Two mitre gears of module 1 meet inside a robot's wrist, and machining leaves each up to 0.06 mm from its right place along its shaft. One gear's bearing holder is screwed to the wrist's round snout, which is 67 mm across with a 28 mm bore and four M4 threads on a 58 mm circle; the holder's 27.97 mm pilot reaches through into that bore, and its flange stands 5 mm off the snout's face. A piece is wanted to fill that space and let the fitter set the gears' backlash on each of 200 arms a year.

The backlash is set by how far the holder goes in, so I put a solid ring in the gap and face it to the thickness measured at assembly. A stack of thin shims would do the same, but it would be fiddly over four screws and show at the rim.

The ring is turned from aluminium bar, 5.3 mm thick, so it stays flat in the chuck when it is faced again. Its outside is 67 mm, flush with the snout, and its rim is painted. The 28.1 mm bore clears the holder's pilot, which is centred by the snout and not by the ring. Four 4.5 mm holes pass the screws and leave 2.25 mm of metal outside them.

Moving the gear by 0.06 mm changes the backlash by about 2 × 0.06 × tan 20° × sin 45° = 0.03 mm, so ordinary facing is fine enough.

The ring starts thicker than the 5 mm gap because facing can only thin it. A 5 mm ring is right only when both gears sit true; if each sits 0.06 mm too far in, the ring must be 5.12 mm thick, and a 5 mm one would be 0.12 mm short. If each sits 0.06 mm too far out, it must be 4.88 mm. So the fitter faces 0.18 to 0.42 mm off one side of the 5.3 mm blank, and breaks that side's edges again.

The part in build123d (millimetres):

```python
"""Shim ring."""

import math
from dataclasses import dataclass, field
from build123d import *

LEAD = 0.5  # lead-in of pilots and seats
CLEAR = {3: 3.4, 4: 4.5, 5: 5.5, 6: 6.6, 8: 9}


def polar(r, degrees):
    return r * math.cos(math.radians(degrees)), r * math.sin(math.radians(degrees))


def bolt_circle(d, count, start=0, centre=(0, 0)):
    return [(centre[0] + a, centre[1] + b) for a, b in (polar(d / 2, start + 360 * k / count) for k in range(count))]


def point(axis, level, spot):
    """A spot names the two other coordinates, in the order x, y, z."""
    return Vector(*spot[: "XYZ".index(axis)], level, *spot["XYZ".index(axis) :])


def facing(way, level, spot=(0, 0)):
    """The place whose z looks along a way such as "-Y"."""
    normal = point(way[1], 1 if way[0] == "+" else -1, (0, 0))
    return Location(Plane(point(way[1], level, spot), x_dir=(0, 1, 0) if way[1] == "X" else (1, 0, 0), z_dir=normal))


def places(frame, way, level, spots):
    return [frame * facing(way, level, spot) for spot in spots]


def turned_solid(section):
    """A solid of revolution about z from its (radius, z) outline."""
    return Solid.revolve(Face(Wire.make_polygon([(r, 0, z) for r, z in section])), 360, Axis.Z)


@dataclass(frozen=True)
class Feature:
    """A cut along an axis, from its mouth at start to its floor at end, at each of the spots."""

    name: str
    axis: str
    start: float
    end: float
    spots: list
    d: float = 0
    jig: bool = field(default=False, kw_only=True)  # out of the mill's reach
    frame: Location = field(default_factory=Location, kw_only=True)  # of a jig's hole that stands at a slant

    @property
    def way(self):
        return ("+" if self.start > self.end else "-") + self.axis

    @property
    def depth(self):
        return abs(self.start - self.end)

    def section(self):
        return [(0, 0), (self.d / 2, 0), (self.d / 2, -self.depth), (0, -self.depth)]

    def cutters(self):
        cutter = turned_solid(self.section())
        return [at * cutter for at in places(self.frame, self.way, self.start, self.spots)]


class Drilled(Feature):
    """A through hole."""


def machine(features):
    """Cuts the features into the part that is being built."""
    for feature in features:
        add(feature.cutters(), mode=Mode.SUBTRACT)


@dataclass(frozen=True)
class Turned:
    """Steps (diameter, up to z) of a round piece from z = 0, its grooves (diameter, from z, width),
    and the ramps that ease a seal's lip over an edge (z of the edge, diameter there, length along z)."""

    outside: list
    inside: list = ()
    grooves: list = ()
    lead: float = LEAD
    ramps: list = ()

    @property
    def length(self):
        return self.outside[-1][1]

    def contour(self, inner):
        """(radius, z) along the outside or the bore, with a chamfer on each edge that stands out."""
        steps, sign = (self.inside, -1) if inner else (self.outside, 1)
        line, z0 = [], 0
        for k, (d, z1) in enumerate(steps):
            r, ends = d / 2, []
            for z, inward, i in ((z0, 1, k - 1), (z1, -1, k + 1)):
                stands_out = d > 0 and (i in (-1, len(steps)) or sign * (d - steps[i][0]) > 2.5 * self.lead)
                ramp = [[(least / 2, z), (r, z + run)] for at, least, run in self.ramps if not inner and at == z and run * inward > 0]
                ends.append(ramp[0] if ramp else [(r - sign * self.lead, z), (r, z + inward * self.lead)] if stands_out else [(r, z)])
            line += ends[0] + ends[1][::-1]
            z0 = z1
        return line


def turn(shape):
    """Revolves a turned shape into the part that is being built."""
    bore = shape.contour(True) if shape.inside else [(0, 0), (0, shape.length)]
    with BuildSketch(Plane.XZ) as section:
        Polygon(*bore[:1], *shape.contour(False), *bore[:0:-1], align=None)
        for d, z, width in shape.grooves:
            with Locations((d / 2, z)):
                Rectangle(10, width, align=(Align.MIN, Align.MIN), mode=Mode.SUBTRACT)
    revolve(section.sketch, Axis.Z)


SNOUT_D = 67
SHIM_T = 5  # the gap when both gears sit true
SHIM_BLANK = SHIM_T + 0.3  # faced at assembly to the measured gap
SNOUT_BORE = 28
SNOUT_SCREWS = bolt_circle(58, 4, 45)
SHIM_RING = Turned([(SNOUT_D, SHIM_BLANK)], [(SNOUT_BORE + 0.1, SHIM_BLANK)], lead=0.3)
SHIM_FEATURES = [Drilled("screw holes", "Z", SHIM_BLANK, 0, SNOUT_SCREWS, CLEAR[4])]
shape = SHIM_RING
features = SHIM_FEATURES

with BuildPart() as piece:
    turn(shape)
    machine(features)

result = piece.part
```
